- Shaft that a child turns by the fingers, both ways, up to 0.05 N m. It drives a pinion.
- Datum: a fixed stop on the shaft's axis (x = 0), which its inner end may touch.
- It turns in two round ABS holes, 7.8 mm at the narrowest: x = 0 to 5.1 and x = 15.1 to 25.1.
- The pinion's cross-shaped bore runs from x = 10.9 to 15.0 and grips a shaft 7.6 mm over the tips with 1.8 mm ribs, the kit's standard. The shaft is pushed in from the outside, through the second hole and then the pinion, and must stop at the right depth in the pinion.
- At least 30 mm sticks out beyond the second hole, to hold. A kit piece 10 mm deep can go on the outer end and should stop there.
- Nothing beyond x = 75. Yearly need: 50,000.

The section is given: a cross 7.6 mm over the tips, which turns in the round holes with 0.2 mm of play. At 0.05 N m the 1.8 mm ribs see about 3.5 MPa in twist, so plastic is ample. I choose acetal because it slides well on the ABS holes.

The shaft is 59.6 mm long. It starts 0.2 mm off the stop and leaves 34.7 mm to hold. The pinion's stop has to travel through the second hole first, so it is a disc of only 7.4 mm, 1.2 mm thick, between the ribs. It starts 14.8 mm from the inner end and meets the pinion's back at x = 15.0.

Nothing has to pass the outer stop, so that collar is 8.3 mm across. It stands 10 mm from the end, the depth of one kit piece. A two-plate mould parted lengthwise forms it all, with the gate on the outer end, away from the bearings.

CAD program (CadQuery, mm):

```python
"""Input axle, along z from its inner end: z = 0 is the brief's x = 0.2. The pinion's seat lies inside the second hole."""

import math
import cadquery as cq

GRID = 10  # hole pitch and beam section
HALF = GRID / 2
BORE = 7.8  # the kit's round hole
LEAD = 0.3  # lead-in chamfer
EDGE = 0.2  # edge radius
PLAY = 0.2  # running clearance
STUD_L = 4.9
AXLE_D, CROSS_RIB = BORE - PLAY, 1.8
INPUT_L, INPUT_COLLAR = 59.6, 10  # length and the collar's distance from the outer end
AXLE_EDGE = 0.35
COLLAR_D, COLLAR_T = 8.3, 2
SEAT_D, SEAT_T = 7.4, 1.2  # a disc between the ribs: it passes a round hole and stops a wheel's back
HUB_PROUD = 0.2  # thrust face that keeps the teeth off the beam
REACH = 3 * GRID  # middle of the second hole; this and the next two are measured from the brief's x = -9.9
INPUT_NOSE = HALF + STUD_L + PLAY  # the shaft's inner end, clear of the stop by the play
PINION_X = REACH - HALF - HUB_PROUD - PLAY / 2


def cross(rib, diameter):
    """The kit's axle section."""
    r, h = diameter / 2, rib / 2
    tip = math.sqrt(r**2 - h**2)
    return (
        cq.Workplane("XY")
        .moveTo(tip, -h)
        .threePointArc((r, 0), (tip, h))
        .lineTo(h, h)
        .lineTo(h, tip)
        .threePointArc((0, r), (-h, tip))
        .lineTo(-h, h)
        .lineTo(-tip, h)
        .threePointArc((-r, 0), (-tip, -h))
        .lineTo(-h, -h)
        .lineTo(-h, -tip)
        .threePointArc((0, -r), (h, -tip))
        .lineTo(h, -h)
        .close()
    )


def cross_axle(length, collars):
    """Along z from 0; collars: the height at which each starts, its diameter and its thickness."""
    r = AXLE_D / 2
    axle = (
        cross(CROSS_RIB, AXLE_D)
        .extrude(length)
        .edges("|Z")
        .filter(lambda e: math.hypot(e.Center().x, e.Center().y) > r / 2)
        .fillet(AXLE_EDGE)
        .faces("<Z or >Z")
        .edges()
        .chamfer(LEAD)
    )
    for height, diameter, thickness in collars:
        collar = cq.Workplane("XY", origin=(0, 0, height)).circle(diameter / 2).extrude(thickness)
        axle = axle.union(collar)
    return axle


axle = cross_axle(INPUT_L, [(PINION_X + HUB_PROUD - INPUT_NOSE, SEAT_D, SEAT_T),
                            (INPUT_L - INPUT_COLLAR - COLLAR_T, COLLAR_D, COLLAR_T)])

result = axle.edges("%CIRCLE").filter(lambda e: e.radius() > BORE / 2).fillet(EDGE)
```
